When a server is pulled fully out, its sliding rail must lock to the fixed track in both directions, and the same part must keep the rail from slipping off the server's rear stud. Measure from the rail's rear end and back face. The rail's floor is at 1.2 mm, between walls 21.6 mm apart; the track's web is at 7.35 mm. At the track's mouth a square-ended bridge, 4 mm long and 8.4 mm wide, stands 1.1 mm in from the web, and the lock must engage it with the rail's 218 mm point there. The stud's 10 mm head is centred at 241 mm, in the narrow end of a keyhole: an 8 mm slot that runs forward to a 10.5 mm hole centred at 251.5 mm, where the head can come out. The rail offers two 3 mm rivet positions, at 287.5 and 296.5 mm, 1 mm either side of centre, and two 2.4 mm pins at 292 mm, ±5.5 mm. A finger can reach only what lies beyond 233 mm when locked, and should need less than 20 N. The lock must catch at 1 m/s and hold 290 N either way; 200,000 a year, indoors.

Both jobs need a spring fixed at the same end, so one strip of full-hard stainless 301, 1 mm thick and 19.2 mm wide, does both. It is riveted to the rail's floor and rises to rub on the track's web. Its bends have 4 mm radii, as hard strip needs.

A window 6 × 9.2 mm drops over the bridge and locks both ways. Its 2 mm of spare length gives the leaf 2 ms to drop at 1 m/s. Beyond the window the tip slopes down, so it rides under the bridge when the server goes in.

Slits free the middle of the strip. From the window's side a pad reaches to 245 mm, where a finger can press it. From the root a 9.4 mm wide tongue drops to the floor 0.2 mm from the stud's head and blocks it; a small tab lifts it. The two side strips left are 3.7 mm wide, so 290 N gives 290/7.4 = 39 MPa direct stress. Buckling, estimated at 650 N, is still to be tested.

An outward pull also draws the leaf down, off the bridge, because the leaf rises 5.15 mm in the 66 mm from its root to the window's far edge: 290 × 5.15/66 = 23 N. The spring adds almost nothing against this, so friction on the bridge's end must hold it. That takes a coefficient of 0.08; dry steel gives 0.15 or more, but grease may leave only 0.1. The bridge must be kept free of grease, and this pull is still to be tested too.

The part in CadQuery (millimetres):

```python
"""Leaf lock."""

import math

import cadquery as cq

T = 1.2
PLAY = 0.15
SIDES = (1, -1)
STUD_HEAD_D = 10
LOCK_RIVET_D = 3
HOLE_PLAY = 0.1
INNER_H = 7.2
KEYHOLES = (241, 383, 675)  # narrow ends
LOCK_T, LOCK_R, LOCK_W, LOCK_TIP_W, LOCK_END, LOCK_ROOT, LOCK_KNEE, LOCK_BAR = 1, 4, 19.2, 9, 301, 281, 223, 212.5
LOCK_BASE, LOCK_CREST = T + LOCK_T / 2, INNER_H + PLAY - LOCK_T / 2  # the strip's middle; its crest rubs on the track
LOCK_LINE = [(LOCK_END, LOCK_BASE), (LOCK_ROOT, LOCK_BASE), (LOCK_KNEE, LOCK_CREST), (210.5, LOCK_CREST), (205, 3.7)]
LOCK_WINDOW_X, LOCK_WINDOW = 218, (6, 9.2)  # takes the track's catch, with room to drop over it while the server runs on, and locks both ways
LOCK_SLITS, LOCK_TONGUE_W, LOCK_SLIT = (229.5, LOCK_ROOT + 1), 9.4, 1.2
STUD_TONGUE_X = (KEYHOLES[0] + STUD_HEAD_D / 2 + 0.2, 275.5)  # its tip, which butts on the head of the server's stud, and its bend
STUD_TONGUE_RISE = (LOCK_CREST - LOCK_BASE) * (LOCK_ROOT - STUD_TONGUE_X[1]) / (LOCK_ROOT - LOCK_KNEE)
STUD_TONGUE_LINE = [*LOCK_LINE[:2], (STUD_TONGUE_X[1], LOCK_BASE + STUD_TONGUE_RISE), (STUD_TONGUE_X[0], LOCK_BASE)]
TAB_W, TAB_SLOPE = 3.6, STUD_TONGUE_RISE / (STUD_TONGUE_X[1] - STUD_TONGUE_X[0])
TAB_LINE = [*[(x, LOCK_BASE + TAB_SLOPE * (x - STUD_TONGUE_X[0])) for x in (249, 251)], (256, 3.9)]
LOCK_RIVETS = [(287.5, -1), (296.5, 1)]
LOCK_PINS = [(292, s * 5.5) for s in SIDES]
LOCK_PIN_D = 2.4
TRACK_TOP = INNER_H + PLAY + T


def bent(*points, width, t=LOCK_T, r=LOCK_R):
    """A bent strip, from the corners of its middle line."""
    points = [cq.Vector(*p) for p in points]
    normals = [cq.Vector(a.y - b.y, b.x - a.x).normalized() for a, b in zip(points, points[1:])]
    bends = []
    for p, m, n in zip(points[1:], normals, normals[1:]):
        turn = math.copysign(r + t / 2, m.cross(n).z)  # positive to the left
        centre = p + (m + n) * (turn / (1 + m.dot(n)))
        bends.append((centre, turn, (m, (m + n).normalized(), n)))

    start = points[0] - normals[0] * (t / 2)
    section = cq.Workplane("XZ").moveTo(start.x, start.y)
    # Out along one side, back along the other
    for side, step in ((-t / 2, 1), (t / 2, -1)):
        for centre, turn, spokes in bends[::step]:
            a, b, c = [centre + n * (side - turn) for n in spokes[::step]]
            section = section.lineTo(a.x, a.y).threePointArc(b, c)
        end, normal = points[::step][-1], normals[::step][-1]
        for corner in (end + normal * side, end - normal * side):
            section = section.lineTo(corner.x, corner.y)
    return section.close().extrude(width / 2, both=True)


def symmetric(half):
    return half + [(x, -y) for x, y in reversed(half)]


def lock_slits():
    """The slits between the leaf lock's side strips and the pad that a finger presses, with the opening for the tongue that holds the server's stud."""
    inside, outside, tip = LOCK_TONGUE_W / 2, LOCK_TONGUE_W / 2 + LOCK_SLIT, STUD_TONGUE_X[0]
    return symmetric([(LOCK_SLITS[1], outside), (LOCK_SLITS[0], outside), (LOCK_SLITS[0], inside), (tip - LOCK_SLIT, inside)])


outline = (
    cq.Workplane()
    .polyline(symmetric([(0, LOCK_TIP_W / 2), (LOCK_BAR, LOCK_TIP_W / 2), (LOCK_BAR, LOCK_W / 2), (LOCK_END, LOCK_W / 2)]))
    .close()
    .extrude(TRACK_TOP)
    .edges("|Z and (>Y or <Y)")
    .fillet(1)
)
openings = (
    cq.Workplane()
    .polyline(lock_slits())
    .close()
    .pushPoints([(LOCK_WINDOW_X, 0)])
    .rect(*LOCK_WINDOW)
    .pushPoints(LOCK_RIVETS)
    .circle((LOCK_RIVET_D + HOLE_PLAY) / 2)
    .pushPoints(LOCK_PINS)
    .circle(LOCK_PIN_D / 2 + HOLE_PLAY)
    .extrude(TRACK_TOP)
)
lock = bent(*LOCK_LINE, width=LOCK_W).intersect(outline).cut(openings)

# Tongue, which drops onto the rail behind the head of the server's stud, and the tab that lifts it
lock = lock.union(bent((LOCK_SLITS[1], LOCK_BASE), *STUD_TONGUE_LINE[1:], width=LOCK_TONGUE_W))
tab_window = cq.Workplane(origin=(TAB_LINE[0][0], 0, 0)).box(
    TAB_LINE[-1][0] - TAB_LINE[0][0] + 2 * LOCK_SLIT,
    TAB_W + 2 * LOCK_SLIT,
    TRACK_TOP,
    centered=(False, True, False),
)
lock = lock.cut(tab_window).union(bent(STUD_TONGUE_LINE[-1], *TAB_LINE[1:], width=TAB_W))

result = lock
```
